- One layer of a servo motor's stator, 160 mm long in all; 1,280,000 a year.
- Outside: a heated aluminium frame bored 116 H6 shrinks over it, with 0.1 mm nominal interference at most. Heat-conducting epoxy bonds the two all over.
- Inside: an eight-pole magnet rotor, Ø56.9, up to 5,000 rpm.
- Twelve coils, 39 turns each, of wire 1.24 mm over the enamel. They are wound in place by a needle 2.6 mm wide.
- End insulators locate by 1.9 mm pegs on R54.3, one on the middle of each tooth.
- A lock screw with a 3.5 mm dog reaches in to R56.3. Its pocket in the finished stack must be 4 mm long and shut at both ends.
- Winding up to 155 °C.

Eight poles at 5,000 rpm make 333 Hz, so the iron has to be thin sheet: 0.5 mm M400-50A from a progressive die. Each layer is one closed ring, which keeps the bore round for a 0.55 mm gap.

The 3.3 mm slot mouths pass the needle. Teeth are 9.6 mm wide. The yoke carries up to 58% of a tooth's peak flux and so needs about 5.5 mm, which it has at its thinnest behind the slots. The outside is 116.09 mm, a shrink of 0.09 mm. It centres the stack; on this diameter aluminium outgrows steel by about 0.0013 mm per degree, so the shrink is gone near 90 °C, and above that the epoxy holds the frame on.

Twelve 2 mm holes serve as pilots in the die, for stacking pins and for the insulators' pegs. One 3.6 mm notch lies behind a tooth, where the yoke has iron to spare. Eight layers are stacked with it under the screw and all others half a turn round, so the same stamping makes a closed pocket 4 mm long.

The model, in CadQuery:

```python
"""Lamination. One closed ring; a needle winds each tooth through the slot mouths."""

import math

import cadquery as cq

TEETH = 12
STATOR_D = 116
STATOR_BORE_D = 58
STATOR_SHRINK = 0.09
LAMINATION_T = 0.5
TOOTH_W, TOOTH_NECK, TOOTH_TIP, SLOT_TOP, SLOT_R = 9.6, 31, (29.5, 6.2), 52.5, 0.75      # a 2.6 winding needle passes the 3.3 mouth
PEG_R, PEG_D = 54.3, 2
LOCK_R = 56.3
LOCK_POCKET = (3.6, 4)


def slot_wall(tip):
    """Corners of one slot about the x axis, from the tip of one tooth round to the tip of the next."""
    half = math.radians(180 / TEETH)
    c, s = math.cos(half), math.sin(half)
    flank = [(x * c + y * s, y * c - x * s) for x, y in (tip, (TOOTH_NECK, TOOTH_W / 2), (SLOT_TOP, TOOTH_W / 2))]
    return flank + [(x, -y) for x, y in flank[::-1]]


def slot_shape():
    wall = slot_wall(TOOTH_TIP)
    mouth = STATOR_BORE_D / 2 - 2
    return (
        cq.Workplane("XY")
        .polyline([(mouth, wall[0][1]), *wall, (mouth, wall[-1][1])])
        .close()
        .extrude(LAMINATION_T)
        .edges("|Z")
        .filter(lambda e: abs(e.Center().y) > abs(wall[0][1]) + 0.01)
        .fillet(SLOT_R)
    )


def lock_notch():
    """It lies behind a tooth, where the yoke has iron to spare."""
    return (
        cq.Workplane("XY", origin=(LOCK_R, 0, 0))
        .box(5, LOCK_POCKET[0], LAMINATION_T, centered=(False, True, False))
        .edges("|Z")
        .fillet(0.4)
    )


lamination = (
    cq.Workplane("XY")
    .circle((STATOR_D + STATOR_SHRINK) / 2)
    .circle(STATOR_BORE_D / 2)
    .extrude(LAMINATION_T)
)

slot = slot_shape()
for i in range(TEETH):
    lamination = lamination.cut(slot.rotate((0, 0, 0), (0, 0, 1), (i + 0.5) * 360 / TEETH))

pegs = (                                                     # pilots in the die, stacking pins, and the insulators' pegs
    cq.Workplane("XY")
    .polarArray(PEG_R, 0, 360, TEETH)
    .circle(PEG_D / 2)
    .extrude(LAMINATION_T)
)
lamination = lamination.cut(pegs).cut(lock_notch())

result = lamination
```
